- Closes the upright open face of a small clean-water tank and connects it to two pumps.
- Datum: the lower corner of the tank's mouth nearest the robot's middle; u along the mouth, v up, mm.
- Tank: ABS, mouth 85 × 58 outside, corners radius 3, wall 1.8. The joint must stay watertight for life.
- Two pump hoses, 2.5 bore × 4 outside, arrive from the front at u 12 and 22, v 52.2. Inside, two dip hoses of the same size hang from the same spots to the tank's floor.
- Air must enter as water leaves, and leave as the dock fills the tank through a valve in its rear wall: a stick-on membrane, Ø7, at u 42, v 52, on the outer face.
- Load: the water's own head and the pull of the hoses.
- Yearly need: 200,000.

The joint decides the material. ABS welds to the ABS tank, and a weld needs no seal or screws. The lid is injection moulded in a two-plate mould, since every feature points straight in or out.

- The plate is 1.8 mm thick, like the tank's wall, and matches its outline. A rim 1.3 mm thick reaches 1.5 mm into the mouth with 0.05 mm of play and centres the lid for welding.
- A ridge 0.4 mm high, 0.8 mm wide at its foot and 0.1 mm at its tip runs all round the plate, over the middle of the tank's wall, and melts into it in the ultrasonic weld. Flat on flat, with nothing that melts first, the weld would not be reliably watertight.
- Each hose place has a spigot outside and one inside in line, 6.5 mm long and 3.5 mm across at the tip, with a bore of about 1.6 mm right through. Pump hose and dip hose push straight on.
- The spigots have no barbs, since even barbs only 0.2 mm proud cannot be stripped from the mould. Each would be 3.9 mm across and would have to pass a cavity 3.56 mm across, a squeeze of about 9%; ABS yields at 2 to 3%, and the core pin in the bore keeps the wall from giving way. The plain spigot stretches a 2.5 mm hose by 40%, which holds it against the water's small head and the hose's own pull.
- A 2.05 mm hole near the top lets air in and out. The dock may fill the tank only as fast as the membrane passes air through this hole. The membrane over it leaves a glue ring about 2.5 mm wide.

CAD program (CadQuery, mm):

```python
"""Clean tank lid.

It is drawn in the robot's coordinates, not from the brief's datum: u = -18 - x and v = z - 32.
The outer face looks toward -y, and the plate meets the tank's mouth at y = 127.3.
"""

from math import radians, tan
import cadquery as cq

DRAFT = 0.6
THIN = 1.8
DECK_TOP = 32
TANK_Y = 127.3
TANK_TOP = 90
CLEAN_X = (-103, -18)
SPIGOT_Z = 84.2
SPIGOT_D, SPIGOT_BORE = 3.5, 1.7  # both at the tip
VENT_AT = (-60, 84)
CLEAN_SPIGOTS = (-30, -40)
SPIGOT_L = 6.5
RIDGE = (0.4, 0.8, 41)  # height, width at the foot, and lean of its flanks in degrees


def lean(depth):
    """How far a drafted face moves over that depth."""
    return abs(depth) * tan(radians(DRAFT))


def tank_plan(span, inset=0.0):
    return (
        cq.Sketch()
        .rect(span[1] - span[0] - 2 * inset, TANK_TOP - DECK_TOP - 2 * inset)
        .vertices()
        .fillet(3 - inset / 2)
    )


def facing(span, y, way):
    """A workplane on the middle of the tank's mouth, looking toward +y or -y."""
    middle = ((span[0] + span[1]) / 2, y, (DECK_TOP + TANK_TOP) / 2)
    return cq.Workplane(cq.Plane(origin=middle, xDir=(1, 0, 0), normal=(0, way, 0)))


def tank_lid(span, ports, holes):
    """ports: where it has a spigot, both outside and inside."""
    outer_face = TANK_Y - THIN
    tip, inner_tip = outer_face - SPIGOT_L, TANK_Y + SPIGOT_L
    high, wide, slope = RIDGE

    lid = facing(span, TANK_Y, -1).placeSketch(tank_plan(span)).extrude(THIN)

    # the ridge that melts into the tank's wall
    ridge = (
        facing(span, TANK_Y, 1)
        .placeSketch(tank_plan(span, (THIN - wide) / 2))
        .extrude(high, taper=slope)
    )
    ridge_inside = (
        facing(span, TANK_Y + high, -1)
        .placeSketch(tank_plan(span, (THIN + wide) / 2 - high * tan(radians(slope))))
        .extrude(high, taper=slope)
    )
    lid = lid.union(ridge.cut(ridge_inside))

    # the rim
    rim = facing(span, TANK_Y, 1).placeSketch(tank_plan(span, THIN + 0.05)).extrude(1.5)
    rim_inside = facing(span, TANK_Y, 1).placeSketch(tank_plan(span, THIN + 1.35)).extrude(1.5)
    lid = lid.union(rim.cut(rim_inside))

    # the spigots, with bores that narrow from both tips to the middle of the plate
    r, bore_r = SPIGOT_D / 2, SPIGOT_BORE / 2
    foot_r = r + lean(SPIGOT_L)
    waist_r = bore_r - lean(SPIGOT_L + THIN / 2)
    spigot = (
        cq.Workplane("XY")
        .polyline([(0, tip), (r, tip), (foot_r, outer_face), (foot_r, TANK_Y), (r, inner_tip), (0, inner_tip)])
        .close()
        .revolve(360, (0, 0, 0), (0, 1, 0))
    )
    bore = (
        cq.Workplane("XY")
        .polyline([(0, tip), (bore_r, tip), (waist_r, TANK_Y - THIN / 2), (bore_r, inner_tip), (0, inner_tip)])
        .close()
        .revolve(360, (0, 0, 0), (0, 1, 0))
    )
    for x in ports:
        lid = lid.union(spigot.translate((x, 0, SPIGOT_Z))).cut(bore.translate((x, 0, SPIGOT_Z)))

    vents = cq.Workplane("XZ", origin=(0, TANK_Y, 0)).pushPoints(holes).circle(2.05 / 2).extrude(THIN)
    return lid.cut(vents)


result = tank_lid(CLEAN_X, CLEAN_SPIGOTS, [VENT_AT])
```
